- First pinion of a miniature servo's gear train, on the motor's shaft.
- Datum: the shaft's shoulder, 0.8 mm across. Beyond it a stub of 0.6 mm, flatted to 0.5 mm, stands out 0.9 mm.
- Drives a wheel of 40 teeth, module 0.12, 20°, profile shift -0.5 module, 3.0 mm away. The wheel lies between 0.14 and 0.64 mm from the shoulder. The first reduction is 4:1.
- Another gear passes 1.64 mm above the shoulder.
- 0.98 mN m at stall, up to 43,000 rpm, both directions, greased.
- 10,000 a year. The shop's smallest gear hob is module 0.3.

A 4:1 step against 40 teeth means 10 teeth, and module 0.12 is far below what the shop can hob. So the pinion is injection moulded in stainless steel 420 and hardened.

Ten standard teeth would be undercut. A shift of +0.5 module thickens their feet and matches the wheel's -0.5 at 3.0 mm centres. The root circle is 0.98 mm, which leaves 0.18 mm round the bore. The tooth force is small: 0.98 / 0.6 = 1.6 N.

The bore copies the flatted stub with 0.02 mm of play. The flat carries the torque, and adhesive holds the pinion against the shoulder. The bore is blind, 0.94 mm deep, so the shoulder and not the stub's end sets the height. The closed end takes the mould's gate. At 1.35 mm long, the pinion stays 0.29 mm under the gear above.

The model, in build123d:

```python
"""Motor pinion."""

import math
from build123d import *

STAGES = [(0.12, 10, 40), (0.12, 11, 59), (0.15, 14, 42), (0.2, 10, 32)]
PRESSURE_ANGLE = 20
SHIFT = 0.5
PINION_DEPTHS = (0.9, 1.4)
END_PLAY = 0.04
SHAFT_END_D, SHAFT_END_FLAT, SHAFT_END_L = 0.6, 0.5, 0.9
PINION_L, PINION_PLAY = 1.35, 0.02  # it slides onto the flat, up to the shaft's shoulder, and is bonded


def flatted_outline(d, thick):
    """A round with one flat."""
    with BuildSketch() as outline:
        Circle(d / 2)
        split(bisect_by=Plane.YZ.offset(thick - d / 2), keep=Keep.BOTTOM)
    return outline.sketch


def gear_outline(module, teeth, shift, depths, thinning, first_tooth):
    """Involute teeth; each root is one arc, tangent to both flanks. first_tooth is the angle at which one tooth points."""
    alpha, pitch_r, (addendum, dedendum) = math.radians(PRESSURE_ANGLE), module * teeth / 2, depths
    base_r, tip_r, root_r = pitch_r * math.cos(alpha), pitch_r + module * (addendum + shift), pitch_r - module * (dedendum - shift)
    thickness = module * (math.pi / 2 + 2 * shift * math.tan(alpha)) - thinning

    def half_angle(r):
        roll = math.acos(min(base_r / r, 1))
        return thickness / (2 * pitch_r) + math.tan(alpha) - alpha - math.tan(roll) + roll

    def polar(r, angle):
        return r * math.cos(angle), r * math.sin(angle)

    # The root's arc meets the flank at foot_r: on the straight part under the base circle, or else on the involute
    half_gap = math.pi / teeth - half_angle(base_r)
    round_r = root_r * math.sin(half_gap) / (1 - math.sin(half_gap))
    foot_r = (root_r + round_r) * math.cos(half_gap)
    if foot_r > base_r:
        for _ in range(10):
            roll = math.acos(base_r / (root_r + round_r))
            round_r = base_r * (half_gap + math.tan(roll) - roll)
        foot_r = math.hypot(base_r, base_r * math.tan(roll) - round_r)
    start_r = max(base_r, foot_r)
    radii = [start_r + (tip_r - start_r) * f for f in (0, 0.15, 0.4, 0.7, 1)]
    step, foot, tip = 2 * math.pi / teeth, half_angle(start_r), half_angle(tip_r)
    with BuildSketch() as outline:
        with BuildLine():
            for k in range(teeth):
                middle = math.radians(first_tooth) + k * step
                for side in (-1, 1):
                    Spline(*[polar(r, middle + side * half_angle(r)) for r in radii])
                    if foot_r < start_r:
                        Line(polar(foot_r, middle + side * foot), polar(start_r, middle + side * foot))
                ThreePointArc(polar(tip_r, middle - tip), polar(tip_r, middle), polar(tip_r, middle + tip))
                ThreePointArc(polar(foot_r, middle + foot), polar(root_r, middle + step / 2), polar(foot_r, middle + step - foot))
        make_face()
    return outline.sketch


def pinion_outline(stage, mate):
    """A tooth points at the mating wheel, which lies at the angle mate."""
    module, teeth, _ = STAGES[stage]
    return gear_outline(module, teeth, SHIFT, PINION_DEPTHS, 0, mate)


with BuildPart() as pinion:
    extrude(pinion_outline(0, 180), PINION_L, dir=(0, 0, 1))
    extrude(flatted_outline(SHAFT_END_D + PINION_PLAY, SHAFT_END_FLAT + PINION_PLAY), SHAFT_END_L + END_PLAY, dir=(0, 0, 1), mode=Mode.SUBTRACT)

result = pinion.part
```
